This gear turns a toy quadcopter's propeller at up to 5,000 rpm and 0.045 N·m, dry and unlubricated, and 400,000 are needed a year. It is pressed on a knurled 3 mm shaft between a collar and a drive sleeve 9.1 mm further along. Measured from the collar's face toward the sleeve, the brass pinion lies between 0.6 and 6 mm; it has 12 teeth, module 0.4, 20°, shifted outward by 0.3 module, on 16 mm centres, and the ratio is 5.67. A motor screw with a 4 mm head lies 9.8 mm from the shaft, reaching 0.2 mm past the collar's face, and must be driven with the gear in place. Posts leave a radius of 14.6 mm free.

The ratio and centres settle 68 teeth. Tooth force is 0.045 N·m over 13.6 mm, or 3.3 N, which a 4 mm face in acetal carries easily; acetal also runs dry against brass.

The teeth are shifted inward to match the pinion, and then 0.05 mm more. That leaves 0.15 mm between tips and roots, so moulding scatter and heat don't close the mesh.

The hub is 9.1 mm long, so the shaft's nut clamps it between sleeve and collar, and its 2.94 mm bore bites on the knurl. The web is thinned to 1.5 mm to save weight and limit sink. Five 4.2 mm holes at 9.8 mm radius let the screw head and driver through; a fifth of a turn at most brings one into line. Teeth and bore are formed in the same mould half, which keeps them concentric.

CAD program (build123d, mm):

```python
"""Main gear, on the z axis. The collar's face lies at z = 42.6, and the drive sleeve toward -z."""

import math
from build123d import *

DRAFT = 0.6
MODULE, GEAR_TEETH, PINION_TEETH, SHIFT, BACKLASH = 0.4, 68, 12, 0.3, 0.06
MESH_PLAY = 0.05  # the moulded gear's teeth lie so much further in, so that scatter and heat don't close the mesh
CENTRES = MODULE * (GEAR_TEETH + PINION_TEETH) / 2
MOTOR_SCREW = 6.2
CARRIER_Z = 44
SHAFT_D = 3
COLLAR_Z = (42.6, CARRIER_Z - 0.25)
GEAR_Z, GEAR_WIDTH, GEAR_HUB_Z, GEAR_HOLE_D = 37.5, 4, 33.5, 4.2


def lean(height, draft=DRAFT):
    return abs(height) * math.tan(math.radians(draft))


def peg(x, y, d, z0, z1, draft=DRAFT):
    """A post of diameter d at z0 that thins toward z1; with a negative draft it thickens."""
    base = Plane((x, y, z0), x_dir=(0.6, 0.8, 0), z_dir=(0, 0, math.copysign(1, z1 - z0)))
    if not draft:
        return Solid.make_cylinder(d / 2, abs(z1 - z0), base)
    return Solid.make_cone(d / 2, d / 2 - lean(z1 - z0, draft), abs(z1 - z0), base)


def turned(*points):
    """A solid of revolution about z through (radius, z) points."""
    return Solid.revolve(Face(Wire.make_polygon([(r, 0, z) for r, z in points])), 360, Axis.Z)


def gear_outline(teeth, shift, first=0.0):
    """Involute teeth, 20 degrees; first: the angle of the first tooth."""
    pitch, pressure = MODULE * teeth / 2, math.radians(20)
    base, tip, root = pitch * math.cos(pressure), pitch + MODULE * (1 + shift), pitch - MODULE * (1.25 - shift)
    involute = lambda a: math.tan(a) - a
    thick = MODULE * (math.pi / 2 + 2 * shift * math.tan(pressure)) - BACKLASH
    half = lambda r: math.degrees(thick / (2 * pitch) + involute(pressure) - involute(math.acos(min(base / r, 1))))
    start, edges = max(base, root), []
    for k in range(teeth):
        at = lambda r, side, k=k: Vector(r, 0).rotate(Axis.Z, first + 360 * k / teeth + side * half(r))
        for side in (-1, 1):
            edges.append(Edge.make_three_point_arc(at(start, side), at((start + tip) / 2, side), at(tip, side)))
            if root < start:
                edges.append(Edge.make_line(at(root, side), at(start, side)))
        edges += [Edge.make_line(at(tip, -1), at(tip, 1)), Edge.make_line(at(root, 1), at(root, -1, k + 1))]
    return Face(Wire(edges))


top = GEAR_Z + GEAR_WIDTH
with BuildPart() as gear:
    with BuildSketch(Plane.XY.offset(GEAR_Z)):
        add(gear_outline(GEAR_TEETH, -SHIFT - MESH_PLAY / MODULE))
    extrude(amount=GEAR_WIDTH)
    add([turned((3.3, z), (11.7, z), (11.5, z + way * 1.25), (3.3, z + way * 1.25)) for z, way in ((GEAR_Z, 1), (top, -1))], mode=Mode.SUBTRACT)
    add(turned((0, GEAR_HUB_Z), (3.4, GEAR_HUB_Z), (3.5, GEAR_Z + GEAR_WIDTH / 2), (3.4, COLLAR_Z[0]), (0, COLLAR_Z[0])))
    with BuildSketch(Plane.XY.offset(GEAR_Z)):  # each hole passes over the motor's inner screw, and lets it and its driver through
        with PolarLocations(CENTRES - MOTOR_SCREW, 5, start_angle=180):
            Circle(GEAR_HOLE_D / 2)
    extrude(amount=GEAR_WIDTH, mode=Mode.SUBTRACT)
    add(peg(0, 0, SHAFT_D - 0.06, GEAR_HUB_Z, CARRIER_Z, 0), mode=Mode.SUBTRACT)

result = gear.part
```
